Inside a coin bank's front panel, this part holds an upright gear motor without tools and leads coins of 18 to 27 mm from the mouth over its gearbox. Measured from the panel's inner face, its centre line and the base, the 2.5 mm panel has holes for 2.3 x 8 screws 13.5 either side at heights 42.6 and 48; the gearbox is 18.8 wide and 22.5 deep, with its shaft 13.25 behind the panel at height 60, its top at 71.2, and a 4 mm pip on its flank 11 below the shaft; the panel's lip is at 81 in the middle, and a tipping head closes down just ahead of it. The gears can twist the motor with up to 78 N mm, which tips its top away from the panel, and 20,000 are needed a year.

Snap fingers and a coin chute in one piece call for moulding, and ABS bends enough for the snaps. A 2 mm floor lies on the panel and sets the shaft's distance. Two fingers 1.8 thick reach round the gearbox with 0.9 barbs. Each bends 0.7 over the 18.7 mm above the bosses: 1.5 × 1.8 × 0.7 / 18.7² = 0.5% strain. The twist turns the motor about the floor's lower edge, 8 mm from the fingers, so the barbs hold about 10 N. The pip sits between finger and post, which fixes the height. Bosses 6 high take the screws' 5.5 mm.

The floor runs on upward into a chute 34 wide and 18 long at 35°, which passes just over the gearbox. Its crest stands 3.8 above the lip, so coins can't drop in front, and leans back 20° to clear the closing head. Windows through the floor form the undersides of barbs and chute, so the mould needs no slides.

The model, in CadQuery:

```python
"""Motor cradle. z runs from the front wall's inner face to the rear, y upward from the middle of the screws, 45.3 above the base."""

from math import cos, radians, sin, tan
import cadquery as cq

PILOT_D = 1.8
T = 2.5
LEAD_IN = 0.4
CORNER_R = 3
SEAM = 86.5
LIP_MID = 81
MOTOR_W = 22.5
MOTOR_T = 18.8
PIP_D = 4
PIP_DROP = 11
CRADLE_SCREW_X, CRADLE_SCREW_PITCH, CRADLE_Z = 13.5, 5.4, 45.3
CRADLE_FLOOR, CRADLE_W, CRADLE_L, CRADLE_WALL, BOSS_D, BOSS_H = 2, 34, 20, 1.8, 5.4, 6
FINGER_W, POST_W, POST_H, BARB, BARB_L, CRADLE_PLAY = 8.6, 3, 14.5, 0.9, 3, 0.2
CHUTE_SLOPE, CHUTE_L, CHUTE_WINDOW = 35, 18, 18  # its roof is a chute that leads the coins from the lip over the gearbox
CHUTE_LEAN, CHUTE_LEAN_Z = 20, LIP_MID - 3  # the chute's crest stands above the lip, and leans back from the closing head
DRAFT = 0.6
SHUT_OFF = 3  # the lean of the fingers' edges and the chute's window, along which the mould's halves shut on each other
MOTOR_Z = 60
PIP_Y = MOTOR_Z - PIP_DROP - CRADLE_Z  # the motor's pip sits between finger and post
FINGER_Y = PIP_Y - PIP_D / 2 - FINGER_W / 2 + (CRADLE_FLOOR + MOTOR_W / 2) * (tan(radians(SHUT_OFF)) - tan(radians(DRAFT)))  # the pip has the same play to both
BARB_Z = CRADLE_FLOOR + MOTOR_W + CRADLE_PLAY
CHEEK_X = MOTOR_T / 2 + CRADLE_PLAY
CHUTE_Y, CHUTE_T = SEAM - CRADLE_Z, CRADLE_WALL / cos(radians(CHUTE_SLOPE))  # where the chute's face would meet the front wall, and its upright thickness


def finger_outline():
    """A snap finger seen from the side; it narrows toward its barb."""
    height = BARB_Z + BARB_L
    foot, tip = FINGER_W / 2, FINGER_W / 2 - height * tan(radians(SHUT_OFF))
    return (
        cq.Workplane("YZ", origin=(0, FINGER_Y, 0))
        .polyline([(-foot, 0), (foot, 0), (tip, height), (-tip, height)])
        .close()
    )


def cradle_window():
    """The room between the two fingers, open through the floor so that their barbs need no slide."""
    return (
        cq.Workplane("XY", origin=(0, FINGER_Y, 0))
        .rect(2 * (CHEEK_X + BARB_Z * tan(radians(DRAFT))), FINGER_W)
        .extrude(BARB_Z, taper=DRAFT)
        .intersect(finger_outline().extrude(CRADLE_W / 2, both=True))
    )


def room_above(plane):
    """All the room on the upper side of a plane."""
    return cq.Workplane(plane).rect(4 * CRADLE_W, 4 * CRADLE_W).extrude(2 * CRADLE_W)


def chute_plane(top):
    """A plane at the chute's slope, from that height at the front wall; it faces up."""
    slope = radians(CHUTE_SLOPE)
    return cq.Plane(origin=(0, top, 0), xDir=(1, 0, 0), normal=(0, cos(slope), sin(slope)))


def chute_window():
    """The room under the roof and between its two ribs, open through the floor so that it needs no slide."""
    return (
        cq.Workplane("XY", origin=(0, LIP_MID - CRADLE_Z - CHUTE_WINDOW / 2, 0))
        .rect(CRADLE_W - 2 * CRADLE_WALL, CHUTE_WINDOW)
        .extrude(CHUTE_L, taper=SHUT_OFF)
        .cut(room_above(chute_plane(CHUTE_Y - CHUTE_T)))
    )


def chute_relief():
    """The room ahead of the chute's crest."""
    foot = CHUTE_LEAN_Z - CRADLE_Z
    height = CHUTE_Y + T - foot
    back = radians(CHUTE_LEAN)
    crest = cq.Plane(origin=(0, foot, 0), xDir=(1, 0, 0), normal=(0, -sin(back), cos(back)))
    return (
        cq.Workplane("XY", origin=(0, foot + height / 2, 0))
        .rect(CRADLE_W + 2 * T, height)
        .extrude(CHUTE_L, taper=SHUT_OFF)
        .cut(room_above(crest))
    )


lean = BARB_Z * tan(radians(DRAFT))

# snap fingers
fingers = (
    cq.Workplane("XY", origin=(0, FINGER_Y, 0))
    .rect(2 * (CHEEK_X + lean + CRADLE_WALL), FINGER_W)
    .extrude(BARB_Z + BARB_L, taper=DRAFT)
    .intersect(finger_outline().extrude(CRADLE_W / 2, both=True))
)

# barbs and their lead-in
barbs = (
    cq.Workplane("XZ")
    .polyline([
        (-(CHEEK_X - BARB), 0),
        (CHEEK_X - BARB, 0),
        (CHEEK_X - BARB, BARB_Z + LEAD_IN),
        (CHEEK_X + LEAD_IN, BARB_Z + BARB_L),
        (-(CHEEK_X + LEAD_IN), BARB_Z + BARB_L),
        (-(CHEEK_X - BARB), BARB_Z + LEAD_IN),
    ])
    .close()
    .extrude(CRADLE_L, both=True)
)

floor_h = CRADLE_L / 2 + CHUTE_Y
floor = (
    cq.Workplane("XY", origin=(0, CHUTE_Y - floor_h / 2, 0))
    .placeSketch(cq.Sketch().rect(CRADLE_W, floor_h).vertices("<Y").fillet(CORNER_R))
    .extrude(CRADLE_FLOOR, taper=DRAFT)
)

# chute
chute_h = CHUTE_T + CHUTE_L * tan(radians(CHUTE_SLOPE))
chute = (
    cq.Workplane("XY", origin=(0, CHUTE_Y - chute_h / 2, 0))
    .rect(CRADLE_W, chute_h)
    .extrude(CHUTE_L, taper=DRAFT)
)

# posts
posts = (
    cq.Workplane("XY", origin=(0, PIP_Y + (PIP_D + POST_W) / 2, 0))
    .rarray(2 * CHEEK_X + CRADLE_WALL, 1, 2, 1)
    .rect(CRADLE_WALL, POST_W)
    .extrude(POST_H, taper=DRAFT)
)

# screw bosses
bosses = (
    cq.Workplane("XY")
    .rarray(2 * CRADLE_SCREW_X, 1, 2, 1)
    .slot2D(CRADLE_SCREW_PITCH + BOSS_D, BOSS_D, 90)
    .extrude(BOSS_H, taper=DRAFT)
)
pilots = (
    cq.Workplane("XY")
    .rarray(2 * CRADLE_SCREW_X, CRADLE_SCREW_PITCH, 2, 2)
    .circle(PILOT_D / 2)
    .extrude(BOSS_H, taper=-DRAFT)
)

result = (
    fingers.cut(barbs)
    .union(floor)
    .union(chute)
    .cut(room_above(chute_plane(CHUTE_Y)))
    .cut(chute_window())
    .cut(chute_relief())
    .union(posts)
    .union(bosses)
    .cut(cradle_window())
    .cut(pilots)
)
```
